- Moves a guide rail along a stainless Tr12x2 screw that is turned by hand. Two such nuts and screws work in step.
- Datum: the rail's front face, on the screw's axis.
- Rail: 13 mm clearance hole for the screw; four M3 threads at ±9.5 mm in both directions.
- Behind the rail only 3 mm is left at the narrowest setting. In front there is 56 mm at the widest. To the sides, a frame on the rail comes within 21 mm of one screw's axis, and a bearing's flange within 38 mm of both.
- Axial play on the screw: about 0.06 mm.
- Load: a hand puts 1 N m on the knob against an end stop. At 27% efficiency one nut alone would push or pull 2π x 1 x 0.27 / 0.002 = 850 N.
- Slow travel of 64 mm between jobs. Grease goes in twice a year, with the nut in place, through a pressed-in ball oiler of 4 x 4 mm.
- Quantity: 400 a year.

With 3 mm behind the rail, the whole nut has to stand in front of it. I turn it from C360 brass, which runs on stainless without seizing, and nickel-plate it. The thread is cut only after plating, so that bare brass runs on the screw: nickel on the flanks could gall on stainless, and would take up part of the play.

A 33 mm flange, 7 mm thick, lies on the rail, and a 21 mm body brings the length to 30 mm. The four M3 heads, 5.5 mm across, just pass the body and stay within the flange's rim. When the nut pulls, each screw takes 850 / 4 = 210 N.

Only the front 18 mm is threaded. Nine turns with 1 mm of flank give π x 11 x 1 x 9 = 310 mm², or 2.7 MPa at 850 N. The thread groove is 1.03 mm wide on the pitch line, which leaves 0.06 mm of play with a screw cut the same way.

The rear 12 mm is bored to 13 mm and holds grease behind the thread. The oiler's hole runs into it from the flange's rim, midway between two screws, with 1.5 mm of flange on either side.

The model, in build123d:

```python
"""Width nut. Its flange lies on z = 0 and its body points to -z. An oiler feeds the recess behind the thread."""

from math import acos, radians, sin, tan
from build123d import *

CLEAR = {3: 3.4, 4: 4.5, 5: 5.5, 6: 6.6, 8: 9}
PRESS = 0.02
LEAD_IN = 0.4
LEAD, TR_D, TR_FLANK, TR_GAP = 2, 12, 15, 1.03  # Tr12x2, ISO 2904; the groove is TR_GAP wide on the pitch line, which leaves 0.06 of backlash
TR_PITCH_D = TR_D - LEAD / 2
TR_NUT_BORE = TR_D - LEAD
TR_NUT_ROOT_D = TR_D + 0.5
NUT_FLANGE_D, NUT_FLANGE, NUT_L = 33, 7, 30
NUT_RECESS, OILER_D = 12, 4
NUT_THREAD_START = -NUT_L - LEAD / 2
NUT_HOLES = [(x, y) for x in (-9.5, 9.5) for y in (-9.5, 9.5)]
CUT = Mode.SUBTRACT


def up(x, y, z, turn=0):
    return Pos(x, y, z) * Rot(0, 0, turn)


def right(x, y, z, turn=0):
    return Pos(x, y, z) * Rot(0, 90, 0) * Rot(0, 0, turn)


def radial(r, z, angle=0):
    return Rot(0, 0, angle) * right(r, 0, z)


def on(z, spots, datum=(0, 0)):
    return [up(x - datum[0], y - datum[1], z) for x, y in spots]


OILER_SEAT = radial(NUT_FLANGE_D / 2, -NUT_FLANGE / 2)


def outline(*corners, datum=(0, 0)):
    """A face through corners (x, y) or (x, y, radius)."""
    spots = [Vector(c[0] - datum[0], c[1] - datum[1]) for c in corners]
    ends = []
    with BuildSketch() as sketch:
        with BuildLine():
            for k, (spot, corner) in enumerate(zip(spots, corners)):
                if len(corner) == 2:
                    ends.append((spot, spot))
                    continue
                a, b = (spots[k - 1] - spot).normalized(), (spots[(k + 1) % len(spots)] - spot).normalized()
                half, r = acos(a.dot(b)) / 2, corner[2]
                ends.append((spot + a * (r / tan(half)), spot + b * (r / tan(half))))
                ThreePointArc(ends[-1][0], spot + (a + b).normalized() * (r / sin(half) - r), ends[-1][1])
            for k in range(len(ends)):
                if (ends[k - 1][1] - ends[k][0]).length > 1e-6:
                    Line(ends[k - 1][1], ends[k][0])
        make_face()
    return sketch.sketch


def revolved(*corners, mode=Mode.ADD):
    """Revolves corners (r, z) about Z."""
    revolve(Plane.XZ * outline(*corners), Axis.Z, mode=mode)


def turned(start, *steps, bore=0, edge=0.3, broken=0):
    """A stepped round along Z from start; each step is (diameter, where it ends).
    Both ends are chamfered by edge; the shoulders and the mouths of the bore by broken."""
    corners, z = [], start
    for k, (d, end) in enumerate(steps):
        r = d / 2
        near, far = [edge if not 0 <= n < len(steps) else broken * (d - steps[n][0] > 3 * broken) for n in (k - 1, k + 1)]
        corners += [(r - near, z)] * bool(near) + [(r, z + near), (r, end - far)] + [(r - far, end)] * bool(far)
        z = end
    r = bore / 2
    inside = [(r + broken, z), (r, z - broken), (r, start + broken), (r + broken, start)] if bore and broken else [(r, z), (r, start)]
    revolved(*corners, *inside)


def drill(places, d, depth):
    with Locations(*places):
        Cylinder(d / 2, depth, align=(Align.CENTER, Align.CENTER, Align.MAX), mode=CUT)


def sink(places, *corners):
    """Cuts holes whose half section runs through corners (r, z)."""
    tool = Solid.revolve((Plane.XZ * outline((0, 0), *corners)).face(), 360, Axis.Z)
    with Locations(*places):
        add(tool, mode=CUT)


def fitted_bore(places, d, depth):
    """Bored or reamed, with a lead-in."""
    sink(places, (d / 2 + LEAD_IN, 0), (d / 2, -LEAD_IN), (d / 2, -depth), (0, -depth))


def helical_groove(root_d, mouth_d, z0, turns):
    """Cuts the right-hand groove of the trapezoidal thread, whose middle starts at z0 on +x."""
    half = lambda d, way: TR_GAP / 2 + way * abs(d - TR_PITCH_D) / 2 * tan(radians(TR_FLANK))
    section = [(root_d / 2, -half(root_d, -1)), (mouth_d / 2, -half(mouth_d, 1)), (mouth_d / 2, half(mouth_d, 1)), (root_d / 2, half(root_d, -1))]
    path = Wire([Edge.make_helix(LEAD, LEAD, min(root_d, mouth_d) / 2)])
    one_turn = Solid.sweep((Plane.XZ * outline(*section)).face(), path, is_frenet=True)
    with Locations(*[(0, 0, z0 + LEAD * k) for k in range(turns)]):
        add(one_turn, mode=CUT)


def nut_blank():
    with BuildPart() as blank:
        turned(-NUT_L, (21, -NUT_FLANGE), (NUT_FLANGE_D, 0), bore=TR_NUT_BORE, edge=0.5, broken=LEAD_IN)
        fitted_bore(on(0, [(0, 0)]), TR_D + 1, NUT_RECESS)
    return blank.part


blank = nut_blank()
with BuildPart() as nut:
    add(blank)
    helical_groove(TR_NUT_ROOT_D, TR_NUT_BORE - 0.4, NUT_THREAD_START, (NUT_L - NUT_RECESS) // LEAD + 1)
    drill(on(0, NUT_HOLES), CLEAR[3], NUT_FLANGE)
    drill([OILER_SEAT], OILER_D - PRESS, NUT_FLANGE_D / 2)

result = nut.part
```
